- Marks one home position per turn of a spindle for a slot photo sensor.
- Datum: front face of the spindle pulley, its axis and the home direction, 0°.
- Pulley hub: 42 mm across, with M3 threads on a 35 mm circle at 135° and 315°.
- Shaft through the middle: 28 mm.
- Sensor: 6 mm slot, open toward the axis, from 31 to 37 mm radius and centred 0.75 mm ahead of the datum. Its body starts at 31 mm radius.
- A locknut ends 5 mm ahead of the datum, and the shaft's thread 4 mm ahead.
- Turns at up to 1,500 rpm and must not unbalance the spindle.
- Dry, clean air; 150 a year.

The sensor needs an opaque vane and the spindle needs balance; one flat piece gives both. It is laser-cut from 1.5 mm stainless 304, which needs no tooling and no paint that could flake, then tumbled and passivated.

A 42 mm ring matches the pulley hub. Its 28.2 mm bore clears the shaft, and two 3.4 mm holes take the screws.

The vane is 8 mm wide and reaches 35 mm radius: 4 mm into the slot, with its corners 1.8 mm short of the slot's end. On each side 2.25 mm stays free.

Opposite stands a shorter, wider tab, 16 mm wide and 28.5 mm in radius. Its corners pass 1.4 mm inside the sensor, so it gives no false signal. The area moments beyond the ring are about 3,160 mm³ for the vane and 3,140 mm³ for the tab, within 1%.

CAD program (FreeCAD, mm):

```python
"""Home flag. z = 0 is its front face, 1.5 mm ahead of the datum; z runs toward the pulley, and +X is the home direction."""

import math
import FreeCAD as App
import Part
from FreeCAD import Vector

CLEARANCE = {3: 3.4, 4: 4.5, 5: 5.5, 10: 11}
BIG_HUB_D = 42
FLAG_T, FLAG_BORE, FLAG_PCD, FLAG_HOLE_ANGLE, VANE_W, VANE_R, WEIGHT_W, WEIGHT_R = 1.5, 28.2, 35, 135, 8, 35, 16, 28.5


def polar(radius, angle):
    return radius * math.cos(math.radians(angle)), radius * math.sin(math.radians(angle))


def bolt_circle(pcd, count, start=0):
    return [polar(pcd / 2, start + 360 * k / count) for k in range(count)]


FLAG_HOLES = bolt_circle(FLAG_PCD, 2, FLAG_HOLE_ANGLE)

flag = Part.makeCylinder(BIG_HUB_D / 2, FLAG_T)
vane = Part.makeBox(VANE_R, VANE_W, FLAG_T, Vector(0, -VANE_W / 2, 0))
weight = Part.makeBox(WEIGHT_R, WEIGHT_W, FLAG_T, Vector(-WEIGHT_R, -WEIGHT_W / 2, 0))  # balances the vane
flag = flag.multiFuse([vane, weight]).removeSplitter()

flag = flag.cut(Part.makeCylinder(FLAG_BORE / 2, FLAG_T))
for x, y in FLAG_HOLES:
    flag = flag.cut(Part.makeCylinder(CLEARANCE[3] / 2, FLAG_T, Vector(x, y, 0)))

result = flag.removeSplitter()
Part.show(result)
```
